The underside of a motor nacelle on an aircraft's wing needs a cover that keeps grass out but lets warm air from two motor controllers escape; it also has to come off for access to two bolts above it, at y 147 mm. It lies on the straight lower edges of two side plates, 58 mm apart over their outsides, which run from y 30 to 440 mm, and M3 threads wait in cross posts at y 55 and 317 mm, 10 mm to each side of the middle. The controllers are 84 mm long and centred at y 82 and 246 mm; the load is only air pressure of about 400 Pa, and 24 covers are needed a year.

At 400 Pa the whole cover carries about 7 N. I take 0.5 mm aluminium 5052 sheet, laser cut and left flat, because the plates' edges are straight. Pressed inward the cover rests on the plates, but pressed outward it hangs on its screws alone, over a free length of 262 mm, under 23 N/m. By its bending stiffness alone it would bow about 7 mm, but the screws hold its ends, so it pulls taut long before that. Even if only the 12 mm of whole sheet beside the slots pulls, 12 mm² for both sides, the bow is the cube root of 3 × 0.0232 × 262⁴ / (64 × 70,000 × 12), or about 1.8 mm. The gap that this opens along the plates is narrower than the 5 mm slots, so it lets in no more grass than they do. The pull is at most about 150 N on the two screws at each end, which they hold by friction when tight.

It is 58 mm wide, flush with the plates' outsides, and 295 mm long, from y 40 to 335. That reaches 15 to 18 mm past the posts at either end and spans both controllers. Four 3.4 mm holes take the M3 screws, so four screws give access to the bolts.

Below each controller is a group of four slots, 34 × 5 mm, at 12 mm pitch. Together they open about 1,300 mm². They are only 5 mm wide, to hold back grass, and they run across the cover, with 12 mm of whole sheet at each side. The corners are rounded to 3 mm so that they do not catch a hand or a cloth.

The model, in build123d:

```python
"""Belly cover. The origin is the middle of its end at the brief's y 40 mm; Y runs against the brief's y, so the other end is at Y = -295, and Z points down, out of the nacelle."""

from build123d import *

NACELLE_WIDTH = 58
COVER_T = 0.5
PLATE = [(-9, 55.5, 13), (150, 59, 500), (507, 5, 11), (507, -21, 10), (440, -34, 30), (30, -21, 30), (-9, -6, 15)]  # corners and radii
BELLY_COVER_YS = (40, 335)
BELLY_POST_YS = (55, 317)
POST_HOLE_X = 10
X = Vector(1, 0, 0)
Z = Vector(0, 0, 1)
CUT = Mode.SUBTRACT


def at(origin, z=Z, x=None):
    return Location(Plane(origin, x_dir=x, z_dir=z))


def holes(points, d):
    """Round holes in the open sketch."""
    with Locations(*points):
        Circle(d / 2, mode=CUT)


def on_edge(k, y):
    """The place at y on the side plates' edge from corner k to the next; Z points out and X across the nacelle."""
    (y0, z0, _), (y1, z1, _) = PLATE[k], PLATE[k + 1]
    return at((0, y, z0 + (z1 - z0) * (y - y0) / (y1 - y0)), (0, z0 - z1, y1 - y0), X)


BELLY_POSTS = [on_edge(4, y) for y in BELLY_POST_YS]


def cover_screws(posts):
    return [place * Pos(s * POST_HOLE_X, 0, COVER_T) for place in posts for s in (-1, 1)]


BELLY_COVER = on_edge(4, BELLY_COVER_YS[0])

local = [(BELLY_COVER.inverse() * place).position for place in (on_edge(4, BELLY_COVER_YS[1]), *cover_screws(BELLY_POSTS))]
with BuildPart() as cover:
    with BuildSketch():
        with Locations((0, local[0].Y / 2)):
            RectangleRounded(NACELLE_WIDTH, abs(local[0].Y), 3)
        holes([(p.X, p.Y) for p in local[1:]], 3.4)
        with Locations((0, -50), (0, -210)), GridLocations(1, 12, 1, 4):
            SlotOverall(34, 5, mode=CUT)  # vents under the controllers
    extrude(amount=COVER_T)

result = cover.part
```
